- Covers the electronics and valve of a cabinet-mounted gas controller; removable for service.
- Datum: centre of the plate it stands on, z up.
- Plate, 109 × 24: rim 106 × 21.2, 2.5 high. Two rigid hooks on the +y side at x 49.2 and −39.3, 2.5 wide, undersides at z 2, reaching y 11.2; under each, a notch for a blade, 2.8 wide and 0.4 deep.
- The plate's −y edge is cut back to y −10.6 over x ±49.8, through its full 4.2, for a skirt on the hood. Past x ±38 the cut goes in to y −10, and the rim is open as far as y −8.1, so that the hood's −y wall can spring there.
- Valve panel, flush in the +y side: x 13, 62.4 wide, to z 65.9, corners 6.5.
- D-sub plug, facing up: x −35, y 0.75, flange 30.8 × 12.5 with its top at z 68. Its board lies between y −7.1 and −5.5. Two locks pin the plug to the board. Cable pull must not load the solder.
- Three light guide fingers, 4.5 × 1.6: middle one at x −12.5, pitch 3.5, y −5. The hood holds the guide by a press fit.
- Switch, 11.4 × 5.4, facing −y: x −33.8, z 42.5. Its sliders sweep x −38.6 to −29, z 42 to 44.4; only they must be reached.
- Display socket, facing −x: y −3.8, z 12, four contacts at 2.5.
- Room: 28 wide, 87 above the plate. Dry cabinet; 20,000 yearly.

A thin shell with openings on four faces, made 20,000 times a year, is an injection moulding. PA6-GF30 is stiff, yet lets a thin wall spring.

The side walls are 1.3 mm at the foot and thicken to about 2 mm at the top, because the deep core needs draft. The roof is 1.6 mm.

No screws are needed. Two windows in the +y wall drop over the plate's hooks, which overlap the wall by 0.5 mm. The foot of the opposite wall is sloped inside to lead the hood over the rim. A blade in the notch under each hook lifts the wall off again. The hood must then rise 74 mm to clear the plug, whose shell stands 6 mm above its flange. The cabinet leaves 87 − 69.3 = 17.7 mm above the hood, so the controller comes out first.

Four ribs hang from the roof at x −43.5 and −26.5, two in front of the board and two behind the plug's flange. Each stands 0.2 mm off, so a cable pulled sideways leans on the hood before it bends the solder joints far. A pull straight up runs along the ribs, and the two locks that pin the plug to its board must take it.

The switch gets a window of 11.6 × 5.8 mm, the display socket one of 7.2 × 13.4 mm. The valve panel's opening leaves 0.3 mm at the sides and top, and is open at the foot.

CAD program (FreeCAD, mm):

```python
"""Hood. The plate's top, the brief's datum, is at z 22.7 here. The gas inlet is at +x, the outlet at -x; the near side is -y."""

import FreeCAD as App
import Part
from FreeCAD import Vector
from math import radians, sin, tan

LENGTH, WIDTH, HEIGHT, CORNER = 109, 24, 92, 1
END, SIDE = LENGTH / 2, WIDTH / 2
BASE_TOP, PLATE_TOP, SEAM = 18.5, 22.7, 0.25
WALL, DRAFT, GAP = 2.5, 0.5, 0.2
HOOD_WALL, HOOD_ROOF, HOOD_TOP_X = 1.3, 1.6, (-54.2, 53.1)
BEVEL = [(-4, -9.5, 90.3), (0, -8.7, 90.2), (4, -5.9, 89.8), (8, -2, 89.1),
         (12, 1.3, 88.4), (16, 2.8, 87.9), (20, 3, 87.7)]  # x, y of the upper edge, z of the lower
FIELD_X, FIELD, BAND_Z, BAND = -24, (56.6, 18.8), 66, (100, 12.4)  # the two oval grooves
GATE_AT, GATE_D = (7.4, 6.6), 2.5
HOOKS_X = (49.2, -39.3)
HOOK_Z = (24.5, 27.7)
HOOK_W = 3.1
SKIRT_X = 49.8
GUIDE_PITCH, GUIDE_Z = 17, 83
PLAY = 0.3
LIGHT_X, LIGHT_Y, LIGHT_PITCH, LIGHT = -12.5, -5, 3.5, (4.5, 1.6)
VALVE_X, VALVE_W, VALVE_TOP, VALVE_R = 13, 62.4, 88.6, 6.5
BOARD_T = 1.6
BOARD_Y = -5.5
DSUB_X = -35
DSUB_Y = 0.75
DSUB_Z = 90.7
POST_PITCH = 25
FLANGE = (30.8, 12.5)
SHELL = (17.8, 9.2)
WINDOW_X = -34.2
DIP_WINDOW = (11.6, 5.8)
SOCKET_Y = -3.8
SOCKET_Z = 34.7
SOCKET_WINDOW = (7.2, 13.4)


def across(axis, at):
    """Places an XY profile on the plane across an axis."""
    return {"x": App.Placement(Vector(at, 0, 0), App.Rotation(Vector(1, 1, 1), 120)),
            "y": App.Placement(Vector(0, at, 0), App.Rotation(Vector(1, 0, 0), 90)),
            "z": App.Placement(Vector(0, 0, at), App.Rotation())}[axis]


def span(middle, size):
    return middle - size / 2, middle + size / 2


def rectangle(u, v, inset=0):
    """The corners of a rectangle between the limits u and v, from the lower left."""
    left, right = min(u) + inset, max(u) - inset
    low, high = min(v) + inset, max(v) - inset
    return [Vector(left, low, 0), Vector(right, low, 0), Vector(right, high, 0), Vector(left, high, 0)]


def rounded(points, radii):
    """A closed wire around the points, with a radius at each corner."""
    corners = []
    for i, (point, r) in enumerate(zip(points, radii)):
        back = (points[i - 1] - point).normalize()
        ahead = (points[(i + 1) % len(points)] - point).normalize()
        half = back.getAngle(ahead) / 2
        reach = r / tan(half)
        middle = point + (back + ahead).normalize() * (r / sin(half) - r)
        corners.append((point + back * reach, middle, point + ahead * reach, r))
    edges = []
    for i, (start, middle, end, r) in enumerate(corners):
        if r:
            edges.append(Part.Arc(start, middle, end).toShape())
        edges.append(Part.LineSegment(end, corners[(i + 1) % len(corners)][0]).toShape())
    return Part.Wire(edges)


def draw(sketch, axis, start, end):
    """Extrudes a sketch along an axis."""
    placed = sketch.transformed(across(axis, start).toMatrix())
    return placed.extrude(across(axis, end).Base - across(axis, start).Base)


def block(axis, start, end, u, v, r=0, foot_r=None):
    """A rectangular pad or pocket between the limits u and v; it narrows from start to end."""
    if foot_r is None:
        foot_r = r
    wires = []
    for at, inset in ((start, 0), (end, abs(end - start) * tan(radians(DRAFT)))):
        radii = [max(foot_r - inset, 0)] * 2 + [max(r - inset, 0)] * 2
        wire = rounded(rectangle(u, v, inset), radii)
        wires.append(wire.transformed(across(axis, at).toMatrix()))
    return Part.makeLoft(wires, True, True)


def oval(centre, size, line=0):
    """A slot's outline, filled or as a line of that width."""
    x, y = centre
    r = size[1] / 2
    left, right = x - size[0] / 2 + r, x + size[0] / 2 - r
    face = Part.Face(Part.Wire([
        Part.LineSegment(Vector(left, y - r, 0), Vector(right, y - r, 0)).toShape(),
        Part.Arc(Vector(right, y - r, 0), Vector(right + r, y, 0), Vector(right, y + r, 0)).toShape(),
        Part.LineSegment(Vector(right, y + r, 0), Vector(left, y + r, 0)).toShape(),
        Part.Arc(Vector(left, y + r, 0), Vector(left - r, y, 0), Vector(left, y - r, 0)).toShape(),
    ]))
    if line:
        face = face.cut(oval(centre, (size[0] - 2 * line, size[1] - 2 * line)))
    return face


def dsub_outline(grow=0):
    height = SHELL[1] + 2 * grow
    wide = (SHELL[0] + 1.1 + 2.4 * grow) / 2
    narrow = wide - height / tan(radians(80))
    points = [Vector(-narrow, -height / 2, 0), Vector(narrow, -height / 2, 0),
              Vector(wide, height / 2, 0), Vector(-wide, height / 2, 0)]
    return Part.Face(rounded(points, [2.9 + grow] * 4))


def bevel(shape, drop):
    """Cuts the top's bevel, which widens in an S toward the inlet."""
    sections = []
    for x, y, z in [(-END - 1, *BEVEL[0][1:]), *BEVEL, (END + 1, *BEVEL[-1][1:])]:
        low, high = Vector(x, -SIDE, z - drop), Vector(x, y, HEIGHT - drop)
        past = (high - low) * 0.1
        sections.append(Part.makePolygon([low - past, high + past, Vector(x, -SIDE - 2, HEIGHT + 2), low - past]))
    for run in (sections[:2], sections[1:-1], sections[-2:]):
        shape = shape.cut(Part.makeLoft(run, True, False, False, 8))
    return shape


def hood_room(roof=HOOD_ROOF):
    """The space inside the hood."""
    lean = (HEIGHT - PLATE_TOP) * tan(radians(DRAFT + 0.05))
    left, right = -END + HOOD_WALL + lean, HOOD_TOP_X[1] - HOOD_WALL - 0.2
    foot = rounded(rectangle(span(0, LENGTH - 2 * HOOD_WALL), span(0, WIDTH - 2 * HOOD_WALL)), [0.5] * 4)
    top = rounded(rectangle((left, right), span(0, WIDTH - 2 * (HOOD_WALL + lean))), [0.5] * 4)
    foot.translate(Vector(0, 0, PLATE_TOP))
    top.translate(Vector(0, 0, HEIGHT - roof))
    return bevel(Part.makeLoft([foot, top], True, True), roof)


left, right = HOOD_TOP_X
profile = [(-END, PLATE_TOP), (END, PLATE_TOP), (right, HEIGHT), (left + 0.7, HEIGHT), (left, HEIGHT - 2)]
points = [Vector(x, -SIDE, z) for x, z in profile]
hood = Part.Face(Part.makePolygon(points + points[:1])).extrude(Vector(0, WIDTH, 0))
hood = hood.makeFillet(CORNER, [e for e in hood.Edges if e.BoundBox.ZLength > 1])
hood = hood.makeChamfer(SEAM, [e for e in hood.Edges if e.CenterOfMass.z < PLATE_TOP + 0.01])
hood = bevel(hood, 0)

# The skirt's inside slopes into the wall's, and leads the hood over the plate's rim
profile = [(-SIDE, BASE_TOP + 0.1), (HOOD_WALL - SIDE - GAP, BASE_TOP + 0.1), (HOOD_WALL - SIDE, PLATE_TOP),
           (HOOD_WALL - SIDE, PLATE_TOP + SEAM), (-SIDE, PLATE_TOP + SEAM)]
points = [Vector(GAP - SKIRT_X, y, z) for y, z in profile]
skirt = Part.Face(Part.makePolygon(points + points[:1])).extrude(Vector(2 * (SKIRT_X - GAP), 0, 0))
hood = hood.fuse(skirt).removeSplitter()
hood = hood.cut(hood_room())

# Ribs on both sides of the plug and its board take the cable's sideways pull
for x in span(DSUB_X, GUIDE_PITCH):
    for wall, face in ((1 - SIDE, BOARD_Y - BOARD_T - GAP), (SIDE - 1, DSUB_Y + FLANGE[1] / 2 + GAP)):
        rib = block("z", HEIGHT - HOOD_ROOF + 0.1, GUIDE_Z, span(x, 1.2), (wall, face))
        foot = [e for e in rib.Edges if e.CenterOfMass.z < GUIDE_Z + 0.1]
        rib = rib.makeChamfer(1.5, [min(foot, key=lambda e: abs(e.CenterOfMass.y))])
        hood = hood.fuse(rib)
hood = hood.removeSplitter()

# Near side: grooves and the switch window
hood = hood.cut(Part.makeBox(2 * SKIRT_X - 1.6, SEAM, 0.4, Vector(0.8 - SKIRT_X, -SIDE, PLATE_TOP - 0.2)))
hood = hood.cut(draw(oval((0, BAND_Z), BAND, 0.6), "y", -SIDE, -SIDE + 0.35))
hood = hood.cut(block("y", -SIDE, -SIDE + WALL, span(WINDOW_X, DIP_WINDOW[0]), span(BAND_Z, DIP_WINDOW[1]), 0.6))
hood = hood.makeFillet(0.4, [e for e in hood.Edges
                             if e.CenterOfMass.y < -SIDE + 0.01
                             and abs(e.CenterOfMass.x - WINDOW_X) < DIP_WINDOW[0] / 2 + 0.1
                             and abs(e.CenterOfMass.z - BAND_Z) < DIP_WINDOW[1] / 2 + 0.1])

# Outlet end: the socket's window
hood = hood.cut(block("x", -END, -END + WALL, span(SOCKET_Y, SOCKET_WINDOW[0]), span(SOCKET_Z, SOCKET_WINDOW[1]), 0.5))

# Far side: opening for the valve lid, windows for the hooks
hood = hood.cut(block("y", SIDE, SIDE - WALL, span(VALVE_X, VALVE_W + 2 * PLAY), (BASE_TOP, VALVE_TOP + PLAY),
                      VALVE_R + PLAY, 0))
for x in HOOKS_X:
    hood = hood.cut(block("y", SIDE, SIDE - WALL, span(x, HOOK_W), HOOK_Z, 0.2))

# Top: oval field, plug, light windows and the gate's dimple
hood = hood.cut(draw(oval((FIELD_X, DSUB_Y), FIELD, 0.6), "z", HEIGHT, HEIGHT - SEAM))
plug = dsub_outline(0.5).translated(Vector(DSUB_X, DSUB_Y, 0))
hood = hood.cut(draw(plug, "z", HEIGHT, HEIGHT - WALL))
hood = hood.cut(draw(oval((DSUB_X, DSUB_Y), (POST_PITCH + 5.6, 5.6)), "z", HEIGHT, HEIGHT - WALL))
hood = hood.cut(block("z", HEIGHT - HOOD_ROOF - 0.1, DSUB_Z + GAP, span(DSUB_X, FLANGE[0] + 0.8),
                      span(DSUB_Y, FLANGE[1] + PLAY), 1))
for x in (LIGHT_X - LIGHT_PITCH, LIGHT_X, LIGHT_X + LIGHT_PITCH):
    light = oval((x, LIGHT_Y), LIGHT).rotated(Vector(x, LIGHT_Y, 0), Vector(0, 0, 1), 90)
    hood = hood.cut(draw(light, "z", HEIGHT, HEIGHT - WALL))
gate = Vector(*GATE_AT, HEIGHT - 0.2)
dimple = Part.makeCylinder(5.3 / 2, 0.2, gate).cut(Part.makeCylinder(GATE_D / 2, 0.2, gate))
hood = hood.cut(dimple)

result = hood.removeSplitter()
Part.show(result)
```
